We need something to carry the lower edge of the side covers below the machine's cast base, one on each side, 300 a year. Measure from the base's underside and the machine's front face.

The base offers three machined landings, about 30 mm long, with M8 threads pointing down at 200, 700 and 1,200 mm from the front. The threads lie 38.5 mm inside the side cover's outer face. The side cover's bottom flange lies flat under the part, its upper face 60 mm below the base. The front and rear corner covers have their inner faces at 1.5 and 1,398.5 mm; each has a 4.5 mm hole on the same line as the threads, 9 mm below the base.

Shoes and pallet trucks will hit the covers: allow 300 N sideways at either end. Indoor use.

The part fills a 60 mm gap over almost the whole depth of the machine, so a plain bar does it: mild steel flat, 20 × 60 mm, sawn to 1,397 mm. Both ends then bear directly on the corner covers, and each gets an M4 thread 9 mm below the top.

Three M8 screws go up into the base. Their heads sit in counterbores 25 mm deep, because the cover's flange must lie flat against the underside. This also lets 50 mm screws do, with 35 mm of bar under the head.

The worst load is 300 N at an end, 198.5 mm beyond the outer screw: 60 N·m. At that screw the bar is weakened by the 14 mm counterbore and the 9 mm hole, and the stress is about 19 MPa. The bar is painted with the covers' colour.

The underside has two M4 threads for the side cover's flange, 8 mm deep, on the line of the M8 screws, 300 and 1,100 mm from the machine's front. Without them the flange would only lie underneath, and the bar would neither hold up the cover's lower edge nor stop a shoe from pushing it in. The side cover's designer is asked for two 4.5 mm holes in the flange to match, 38.5 mm inside the cover's outer face. Button screws M4 × 8 go up through them.

The model, in CadQuery:

```python
"""Skirt bar, drawn in its place on the machine's right. z = 0 is the floor, 160 below the base's underside; y = 0 is the machine's front face, x = 0 its middle."""

import math
import cadquery as cq

SHEET = 1.5
DEPTH = 1400
SKIRT = 98.5
BASE_BOTTOM = 160
BAR = 20
RIB_Y = (200, 700, 1200)
SKIRT_X = 560
M4_PITCH = 0.7
M8_CLEARANCE, M8_COUNTERBORE = 9, 14

BAR_BOTTOM = SKIRT + SHEET
CORNER_Z = 151
FLANGE_Y = (300, 1100)  # hold the side cover's bottom flange


def tap(body, plane, origin, points, d=4, length=8, grip=SHEET, pitch=M4_PITCH):
    """Tapped holes, blind, with room past the tip and the drill's run-on."""
    depth = math.ceil(length - grip + 1.5 * pitch)
    return (
        body.copyWorkplane(cq.Workplane(plane, origin=origin))
        .pushPoints(points)
        .cboreHole(d - pitch, d, depth, depth + 3 * pitch)
    )


bar = cq.Workplane("XY", origin=(SKIRT_X, DEPTH / 2, BAR_BOTTOM)).box(
    BAR, DEPTH - 2 * SHEET, BASE_BOTTOM - BAR_BOTTOM, centered=(True, True, False)
)

# Clearance holes, counterbored from below
bar = (
    bar.copyWorkplane(cq.Workplane("YX", origin=(SKIRT_X, 0, BAR_BOTTOM)))
    .pushPoints([(y, 0) for y in RIB_Y])
    .cboreHole(M8_CLEARANCE, M8_COUNTERBORE, 25)
)

bar = tap(bar, "XZ", (0, SHEET, 0), [(SKIRT_X, CORNER_Z)])
bar = tap(bar, "ZX", (0, DEPTH - SHEET, 0), [(CORNER_Z, SKIRT_X)])
bar = tap(bar, "YX", (SKIRT_X, 0, BAR_BOTTOM), [(y, 0) for y in FLANGE_Y])

result = bar
```
